This is the generator's half of a pin coupling on an upright shaft line. It carries the six driving pins. Heights are from a shoulder on the generator shaft, with the coupling below it.

- The shaft is 41.98 mm and ends at −48 mm. Its key, 12 × 8 × 45, is sunk 5 mm and centred at −23.5 mm.
- The pins screw in from below on a 124 mm circle, the nearest 30° from the key. Each has an M10 shank 17 mm long under a 14 mm shoulder, which must seat at −50 mm.
- The turbine's half turns below −53 mm.
- A fixed bearing cup, 135 mm across, starts at +2 mm.
- The half goes on from below through a fixed ring of 188 mm bore, and turns inside it.
- Torque reaches 130 N m; runaway is 3,750 r/min.
- The surroundings are damp, and 100 are needed a year.

What sets the flange's thickness is the pins' threads. Each hole has 20 mm of full thread for a 17 mm shank, so the pin stops on its shoulder and not in the thread's end. With the drill's run-out the hole is 27 mm deep, and the flange is 33 mm. Its flat lower face seats all six shoulders at one height.

The flange is 160 mm across, which leaves 13 mm of iron outside the pin threads and 14 mm of room inside the fixed ring. Above it a 76 mm hub runs up to the shaft's shoulder and brings the length to 50 mm, enough to cover the key. At 130 N m the key bears with 6,200 / (33 × 3) = 63 MPa.

The half hangs on the shaft, so its own weight would draw it off. An M8 set screw through the hub, onto the key, holds it up.

It's sand cast in iron with a cored bore. Bore, face and rim are turned in one chucking, so the pins' seat runs square to the shaft.

The model, in CadQuery:

```python
"""Upper coupling half.

Z = 0 is its lower face, 50 mm below the shaft's shoulder, and Z points up.
The constants ending in _Z and _TOP are heights above the machine's floor, where the shoulder is at 533.
"""

import cadquery as cq

CAST_FILLET = 3
GENERATOR_KEY = (12, 8, 45, 5)
COUPLING_D = 160
UPPER_HALF_Z = 483
UPPER_FLANGE_TOP = 516
UPPER_HALF_TOP = 533
UPPER_HUB_D = 76
UPPER_BORE = 42
PINS = 6
PIN_CIRCLE = 124
PIN_THREAD = 20
UPPER_SET_SCREW_Z = 523.5
PITCH = {4: 0.7, 5: 0.8, 6: 1, 8: 1.25, 10: 1.5, 12: 1.75, 16: 2, 20: 2.5}


def tapped(d, depth, beyond=3):
    """A blind thread, drilled so many pitches deeper."""
    core, floor = (d - PITCH[d]) / 2, depth + beyond * PITCH[d]
    return (
        cq.Workplane("XZ")
        .polyline([(0, 0), (d / 2, 0), (d / 2, depth), (core, depth), (core, floor), (0, floor + 0.6 * core)])
        .close()
        .revolve(360, (0, 0, 0), (0, 1, 0))
    )


def keyway(key, d, length):
    """A broached keyway up from Z = 0."""
    return cq.Workplane("XY").box(keyway_top(key, d), key[0], length, centered=(False, True, False))


def key_top(key, d):
    return d / 2 - key[3] + key[1]


def keyway_top(key, d):
    return key_top(key, d) + 0.3


bore, hub, r = UPPER_BORE / 2, UPPER_HUB_D / 2, COUPLING_D / 2
flange_top = UPPER_FLANGE_TOP - UPPER_HALF_Z
top = UPPER_HALF_TOP - UPPER_HALF_Z

half = (
    cq.Workplane("XZ")
    .moveTo(bore + 1, 0)
    .lineTo(r - 1, 0)
    .lineTo(r, 1)
    .lineTo(r, flange_top - 1)
    .lineTo(r - 1, flange_top)
    .lineTo(hub + CAST_FILLET, flange_top)
    .tangentArcPoint((-CAST_FILLET, CAST_FILLET))
    .lineTo(hub, top - 1)
    .lineTo(hub - 1, top)
    .lineTo(bore + 0.3, top)
    .lineTo(bore, top - 0.3)
    .lineTo(bore, 1)
    .close()
    .revolve(360, (0, 0, 0), (0, 1, 0))
)

half = half.cut(keyway(GENERATOR_KEY, UPPER_BORE, top))

pin_hole = tapped(10, PIN_THREAD).val()
half = half.cut(
    cq.Workplane("XY")
    .polarArray(PIN_CIRCLE / 2, 180 / PINS, 360, PINS)
    .eachpoint(lambda place: pin_hole.moved(place))
)

set_screw_hole = (
    cq.Workplane("YZ", origin=(bore, 0, UPPER_SET_SCREW_Z - UPPER_HALF_Z))
    .circle(8 / 2)
    .extrude(hub - bore)
)
half = half.cut(set_screw_hole)

result = half
```
